The upper arm of a 7 kg collaborative robot ends in a round barrel, 106 mm across, whose open end gives access to circuit boards; we need 400 covers a year that shut it to IP54 and come off with a flat blade. The barrel has a flat end face, and in it a 90 mm bore that widens to 92 mm or more from 3 mm below that face; an O-ring of 1 mm cord sits in the bore in a groove 0.7 mm deep, from 0.8 to 2.1 mm below the face. Leads may rise 5 mm past the face, people will lean on the cover, and its outside should run on smoothly from the barrel and from the neck that leaves one side of it.

The outline is round except where it runs into the neck, so turning or spinning is out. I mould the cap in PC-ABS and paint it like the arm.

The dome is 20 mm high with a 2.4 mm wall, which clears the leads. Its crown lies 6 mm toward the neck, and its rim starts at the arm's own slope, so the crease fades out there.

A skirt of 89.8 mm, 5.5 mm deep, enters the bore. It leaves 0.8 mm to the floor of the O-ring's groove, so the 1 mm cord is squeezed by a fifth.

No screws show. Two opposite beads, each 24 mm wide, catch behind the 3 mm lip. They stand 0.35 mm past the bore, so fitting squeezes the skirt by 0.7 mm in 90, or 0.8 %. Their lead-in is 20° for pushing on, and their back is 45°, so that a blade can lever the cap off. A plain rim would shut flat on the barrel's face all round and leave the blade no way in, so the rim has a notch above one bead, 6 mm wide, 1 mm high and 1.5 mm deep from the outside; the rim is 2.5 mm thick there, and the O-ring lies further in, so the seal stays whole. The beads are undercuts, and two slides in the mould release them.

The model, in build123d:

```python
"""Arm tip cap."""

import math
from functools import cache
from typing import NamedTuple
from build123d import *

SEAM = 17  # the pitch seams lie this far to the near side of the centre plane
RING_WIDTH = 8
RUNNING_GAP = 0.5


class Knuckle(NamedTuple):
    """Where a link's tube swings aside through a neck into the barrel of a pitch joint. Lengths run from the joint's axis."""

    barrel: float
    tube: float
    side: int  # 1: the far side, which holds the motor; -1: the near side, which is driven
    inner: tuple  # where the neck's inner side leaves the seam, and where it has reached the tube
    outer: tuple  # how far its outer side stands off the centre plane, and where it has reached the tube
    waist: tuple  # its least width, where it starts to swell, and where it has reached the tube
    blend: float  # reach of the fillet between neck and barrel
    rim: float  # the cap's seat, off the centre plane
    dome: float  # height of the cap
    wall: float

    @property
    def face(self):
        """The barrel's end at the seam, off the centre plane."""
        return RING_WIDTH / 2 + RUNNING_GAP - SEAM if self.side > 0 else SEAM - RING_WIDTH / 2


ARM_TIP = Knuckle(106, 106, 1, (65, 116), (85, 109), (68, 76, 127), 36, 72, 20, 5.5)
NECK_CLEAR = 6  # from the middle of a seam to the neck beside it
NECK_FULLNESS = 2.3  # 2 is an ellipse
CAP_WALL, CAP_CROWN = 2.4, 6  # the crown lies this far toward the neck
CAP_TAIL = 1.5  # flattest slope of the rim, as run over rise, which a mould still fills
CAP_LEDGE = 8
CAP_LIP = 3
CAP_SKIRT, CAP_SKIRT_WALL, CAP_PLAY, CAP_BARB, CAP_BEAD = 5.5, 1.4, 0.1, 0.35, 24
DRAFT = 1.5
PRY_NOTCH = (6, 1.5, 1)  # width, depth from the outside, and height; a blade in it levers the cap off


def rod(d, low, high):
    return Solid.make_cylinder(d / 2, high - low, Plane.XY.offset(low))


def turn(profile, mode=Mode.ADD):
    """Revolves a profile of (radius, z) into the part in hand."""
    revolve(Face(Wire.make_polygon([(r, 0, z) for r, z in profile])), Axis.Z, mode=mode)


def ease(t):
    t = min(max(t, 0), 1)
    return t * t * (3 - 2 * t)


def off_skin(k, x, u, z):
    """About how far a point lies outside the knuckle: a round barrel and an S-shaped neck, filleted into each other."""
    r, seam = k.tube / 2, -k.side * SEAM
    swell = ease((z - k.waist[1]) / (k.waist[2] - k.waist[1]))
    inner = seam + NECK_CLEAR - (r + seam + NECK_CLEAR) * ease((z - k.inner[0]) / (k.inner[1] - k.inner[0]))
    outer = k.outer[0] + (r - k.outer[0]) * ease((z - CAP_CROWN) / (k.outer[1] - CAP_CROWN))
    half, full = k.waist[0] / 2 + (r - k.waist[0] / 2) * swell, NECK_FULLNESS + (2 - NECK_FULLNESS) * swell
    neck = ((abs(x / half) ** full + abs((2 * u - inner - outer) / (outer - inner)) ** full) ** (1 / full) - 1) * half + max(-z, 0)
    barrel = math.hypot(x, z, max(u - k.rim, 0) ** 2 / 30) - k.barrel / 2
    reach = 0.01 + 8 * ease((u - seam - 1) / NECK_CLEAR) + (k.blend - 8) * ease((u - seam - 1) / (k.rim - seam))
    return min(barrel, neck) - reach * max(1 - abs(barrel - neck) / reach, 0) ** 3 / 6


def on_skin(k, start, way):
    """Where a line from a point inside meets the skin."""
    (x, u, z), (a, b, c), low, high = start, way, 0, 3
    while off_skin(k, x + high * a, u + high * b, z + high * c) < 0:
        low, high = high, high + 3
    while high - low > 1e-6:
        mid = (low + high) / 2
        low, high = (mid, high) if off_skin(k, x + mid * a, u + mid * b, z + mid * c) < 0 else (low, mid)
    return start + way * low


def whole_section(half):
    """A half section and its mirror image, as one smooth outline in four quarters."""
    ring = [*half, *(Vector(-p.X, p.Y, p.Z) for p in half[-2:0:-1])]
    point, quarter = lambda i: ring[i % len(ring)], len(ring) // 4
    way = lambda i: ((point(i + 1) - point(i - 1)) * 8 - point(i + 2) + point(i - 2)) / 12
    return Wire([Edge.make_spline([point(i + n) for n in range(quarter + 1)], [way(i), way(i + quarter)], parameters=list(range(quarter + 1)), scale=False)
                 for i in range(0, len(ring), quarter)])


def lofted(rows):
    return Solid.make_loft([whole_section(row) for row in rows])


@cache
def dome(k, wall=0, points=24, levels=12):
    """A cap's body over its seat at z = 0, +y toward the neck. It leaves the rim at the link's own slope, so that the crease on the barrel fades into the neck."""
    ribs, high = [], k.dome - wall
    for n in range(points + 1):
        angle = math.pi * n / points - 0.3 * math.sin(math.pi * n / points)
        way = Vector(math.sin(angle), 0, math.cos(angle))
        rim, under = ((on_skin(k, start, way) - start).length for start in (Vector(0, k.rim, CAP_CROWN), Vector(0, k.rim - 1, CAP_CROWN)))
        lean = min(math.hypot(under - rim, 0.3), CAP_TAIL)
        rim -= wall * math.hypot(1, lean)
        ribs.append((way, rim, rim - 0.35 * high * lean, (rim + k.barrel / 2 - wall) / 4))
    first, rows = -0.04 * bool(wall), []
    for i in range(levels + 1):
        t = first + (0.97 - first) * i / levels
        a, b, c = (1 - t) ** 3, 3 * (1 - t) ** 2 * t, 3 * (1 - t) * t**2
        rows.append([Vector(0, CAP_CROWN, high * (0.35 * b + c + t**3)) + Vector(way.X, way.Z) * (a * p + b * q + c * s) for way, p, q, s in ribs])
    return lofted(rows)


@cache
def cap_skirt(k):
    """The thin ring under a cap. A bead on each side catches behind the lip of the barrel: its lead-in has 20 degrees, and its back 45, so that a blade levers the cap off."""
    r, lean = k.barrel / 2 - CAP_LEDGE - CAP_PLAY, math.tan(math.radians(DRAFT))
    bead, inner, top = r + CAP_PLAY + CAP_BARB, r - CAP_SKIRT_WALL, k.dome
    with BuildPart() as skirt:
        turn([(r - 1, -CAP_LIP + 0.05), (r, -CAP_LIP + 0.05), (bead, -CAP_LIP - 0.4), (bead - 0.01, -CAP_LIP - 0.7), (r - 0.2, -CAP_SKIRT), (r - 1, -CAP_SKIRT)])
        Box(k.barrel, CAP_BEAD, 2 * CAP_SKIRT, mode=Mode.INTERSECT)
        turn([(bead + top * lean, top), (bead, 0), (r + CAP_PLAY / 2, 0), (r, -CAP_LIP + 0.05), (r - 0.2, -CAP_SKIRT), (inner, -CAP_SKIRT), (inner - (top + CAP_SKIRT) * lean, top)])
    return skirt.part


k = ARM_TIP

with BuildPart() as cap:
    add(dome(k))
    add(dome(k, CAP_WALL) - cap_skirt(k), mode=Mode.SUBTRACT)
    add(cap_skirt(k) & rod(k.barrel, -CAP_SKIRT, 1))
    wide, deep, high = PRY_NOTCH
    with Locations((on_skin(k, Vector(0, k.rim, 0), Vector(1, 0, 0)).X, 0, 0)):  # the rim's outside, above a bead
        Box(2 * deep, wide, 2 * high, mode=Mode.SUBTRACT)

result = cap.part
```
